This is the front half of the cover round the robot's base. Heights are from the floor, radii from the robot's axis.

It runs from 55 to 347 high. Inside, it must clear the floor plate of radius 243, which lies from 135 to 141 high. At the top it meets the torso's cover, radius 203, and at the sides the rear half. Four posts with M4 threads end at radius 246, height 125.5, at 22 and 62° each way from the front; a rubber band 35 high will cover that line. A bumper strip, 22 high, is bonded on at height 82, and its lead enters at x 60.

A scanning lidar stands 198 ahead of the axis and looks out between 252 and 279, past a liner whose ends are at x ±210, 55 ahead. On the liner's roof a sensor, 46 wide and 22 deep, stands 192 ahead, up to height 312.

Stay within radius 270. It gets kicked and wiped. 300 a year.

At 300 a year a cover half a metre wide suits vacuum forming: ASA over one tool, then routed, drilled and painted. The sheet starts at 6 mm: from a frame of 600 x 400 it stretches over the half round and its two ends to about twice its area, which leaves a wall of 3 on average, and less near the seam. ASA is tough enough for kicks.

The wall stands at radius 249, so its inside at 246 rests on the four posts and clears the floor plate by 3. From about 224 upward it draws in to 203 and meets the torso flush. A gap of 0.4 is left to the rear half.

That slope would all but touch the sensor's front corners. Part of a ball, radius 160, swells the front there and leaves about 10 mm.

The slot is open from 252 to 279 and runs back to 50 ahead of the axis, just past the ends of the liner. Eighteen holes of 2.5 lie above it.

The screw holes are 4.5, on the line that the band covers. The bumper's lead has a hole of 8.5 behind the strip. A crease 1.2 deep runs round at height 185.

The model, in OpenSCAD:

```openscad
// Front base shell.

$fn = 96;
BODY_FN = 120;  // the large round surfaces
HOLE_FN = 32;
SAG = 0.04;  // of the facets in the roundings
EPS = 1;  // how far the room inside reaches past the open edges

FAR = 600;  // longer than any cut has to reach
CLEAR_4 = 4.5;  // clearance hole for M4
WALL = 3;  // all formed covers
BASE_R = 249;
TORSO_R = 203;
BASE_Z = 55;  // lower and upper edge of the base shells
WAIST_Z = 347;
CREASE_Z = 185;  // the line round the base
CREASE_W = 6;
CREASE_DEPTH = 1.2;
BASE_LINE = [
    [0, 30], [215, 30], [BASE_R, 64, 14],
    [BASE_R, CREASE_Z - CREASE_W / 2, 4],
    [BASE_R - CREASE_DEPTH, CREASE_Z, 0.8],
    [BASE_R, CREASE_Z + CREASE_W / 2, 4],
    [BASE_R, 237, 50], [TORSO_R, 320, 90], [TORSO_R, 380], [0, 380]
];  // radius, height, rounding
SEAM = 0.4;
SLOT_Z = 252;  // lidar slot: lower edge, height, where it ends
SLOT_H = 27;
SLOT_Y = -50;
HUMP_R = 160;  // the swelling over the lidar is part of a ball
HUMP_AT = [0, -78, 238];
HUMP_LOW = 246;  // the ball stands out of the base only between these heights
HUMP_HIGH = 345;
HUMP_ANGLE = 120;  // and within this angle to the front
BAND_Z = 108;
BAND_H = 35;
SHELL_BEARINGS = [-62, -22, 22, 62];
SHELL_SCREW_Z = BAND_Z + BAND_H / 2;
BUMPER_Z = 82;
HUMP_VENT_D = 2.5;
RIM_HOLE = 8.5;
BUMPER_LEAD_X = 60;

function unit(v) = v / norm(v);
function xy(c) = [c[0], c[1]];

// The points of the arc of radius r that rounds corner p between its neighbours.
function arc(before, p, after, r) =
    let (
        a = unit(before - p),
        b = unit(after - p),
        half = acos(a * b) / 2,
        centre = p + unit(a + b) * r / sin(half),
        start = p + a * r / tan(half) - centre,
        from = atan2(start[1], start[0]),
        side = a[0] * b[1] - a[1] * b[0] < 0 ? 1 : -1,
        turn = 180 - 2 * half,
        steps = ceil(turn / (2 * acos(1 - SAG / r)))
    )
    [for (i = [0 : steps])
        let (t = from + side * turn * i / steps)
        centre + r * [cos(t), sin(t)]];

// The points of an outline through corners [x, y] or [x, y, rounding].
function outline(corners) =
    let (n = len(corners))
    [for (i = [0 : n - 1])
        let (c = corners[i])
        each len(c) > 2
            ? arc(xy(corners[(i + n - 1) % n]), xy(c), xy(corners[(i + 1) % n]), c[2])
            : [c]];

// The whole of an outline of which corners are the right half.
function mirrored(corners) =
    let (right = [for (c = corners) if (c[0] > 0) c], n = len(right))
    concat(right, [for (i = [n - 1 : -1 : 0])
        let (c = right[i])
        len(c) > 2 ? [-c[0], c[1], c[2]] : [-c[0], c[1]]]);

// The front half of the solid of revolution about z of corners [radius, height, rounding],
// between two heights; with inset, the room inside a wall of that thickness.
module spun(corners, inset, low, high) {
    rotate([0, 0, 180])
        rotate_extrude(angle = 180, $fn = BODY_FN)
            intersection() {
                offset(delta = -inset) polygon(outline(mirrored(corners)));
                translate([0, low]) square([FAR, high - low]);
            }
}

module hump(inset) {
    translate(HUMP_AT)
        rotate([0, 0, 270 - HUMP_ANGLE / 2])
            rotate_extrude(angle = HUMP_ANGLE, $fn = BODY_FN)
                intersection() {
                    circle(HUMP_R - inset);
                    translate([0, HUMP_LOW - HUMP_AT[2]])
                        square([FAR, HUMP_HIGH - HUMP_LOW]);
                }
}

module base_body(inset = 0, over = 0) {
    spun(BASE_LINE, inset, BASE_Z - over, WAIST_Z + over);
    hump(inset);
}

module shell_screws() {
    for (b = SHELL_BEARINGS)
        rotate([0, 0, b])
            translate([0, -BASE_R + 6, SHELL_SCREW_Z])
                rotate([90, 0, 0]) cylinder(d = CLEAR_4, h = 8, $fn = HOLE_FN);
}

module hump_holes() {
    for (row = [0 : 2]) {
        n = 7 - row;
        for (i = [0 : n - 1])
            translate([(i - (n - 1) / 2) * 12, SLOT_Z + SLOT_H + 10 + 9 * row])
                circle(d = HUMP_VENT_D, $fn = HOLE_FN);
    }
}

difference() {
    base_body();
    union() {
        base_body(WALL, EPS);
        // the seam to the rear shell
        translate([-FAR / 2, -SEAM / 2, 0]) cube(FAR);
        shell_screws();
        // lidar slot
        translate([-FAR / 2, SLOT_Y - FAR, SLOT_Z]) cube([FAR, FAR, SLOT_H]);
        rotate([90, 0, 0])
            linear_extrude(FAR) {
                // the bumper's lead
                translate([BUMPER_LEAD_X, BUMPER_Z]) circle(d = RIM_HOLE, $fn = HOLE_FN);
                hump_holes();
            }
    }
}
```
